Nine of these plates, stacked with gaps, cut a circuit breaker's arc into ten short ones of 20 to 30 V each. That stops 125 V DC and 230 V AC.

- The stack stands between two arc runners 18.3 mm apart. The plates have a pitch of 1.9 mm, and each gap must be at least 1 mm.
- Two insulating cheeks, 13 mm apart and 0.8 mm thick, hold the plates. Their slots are 1.96 mm long, centred 3 and 14.5 mm from the stack's rear end. The case wall is 0.2 mm behind each cheek.
- The arc arrives at the front, on the centre line, where a 1.5 mm thick moving contact opens.
- A ceramic liner begins 21.2 mm from the rear end.
- The plates must draw the arc in by themselves.
- Worst fault: 3000 A for a 10 ms half-cycle.
- Volume: 18 million plates a year.

Steel is magnetic, so the arc's own field pulls it toward the plates. At 18 million a year the plate is a flat blank of DC01, stamped in one stroke and nickel plated.

The notch is 8.9 mm wide at the front, where it catches the arc, and narrows to 1.7 mm before its rounded end, 9 mm deep. Behind it 12 mm of solid plate remains.

A thickness of 0.8 mm leaves 1.9 − 0.8 = 1.1 mm between plates. At 30 V per gap, a half-cycle gives about 30 V x 2700 A (mean) x 0.01 s = 810 J. Spread through 1.6 g of steel, that is roughly 1000 K, below melting on average; the arc's roots must be tested.

The 21 mm length stops 0.2 mm short of the liner. Four tabs, 2.0 mm wide, press into the 1.96 mm slots. They stand out 0.9 mm, through the cheek and 0.1 mm short of the case.

The model, in build123d:

```python
"""Splitter plate."""

from build123d import *

SPLITTER_T = 0.8
SPLITTER_L = 21
SPLITTER_HALF = 6.5
SPLITTER_TABS = (3, 14.5)


def outline(*points):
    """A face through points; a third number rounds that corner."""
    with BuildSketch() as face:
        Polygon(*[p[:2] for p in points], align=None)
        for p in points:
            if len(p) == 3:
                fillet(face.vertices().sort_by_distance(p[:2])[0], p[2])
    return face.sketch


half = [(0, SPLITTER_HALF, 0.5), *[(x + a, SPLITTER_HALF + b) for x in SPLITTER_TABS for a, b in ((-1, 0), (-1, 0.9), (1, 0.9), (1, 0))],
        (SPLITTER_L, SPLITTER_HALF, 0.8), (SPLITTER_L, 4, 0.8), (16, 1, 2), (12, 0.8, 0.7)]
with BuildPart() as plate:
    extrude(outline(*[(p[0], -p[1], *p[2:]) for p in half], *half[::-1]), SPLITTER_T, dir=(0, 0, 1))

result = plate.part
```
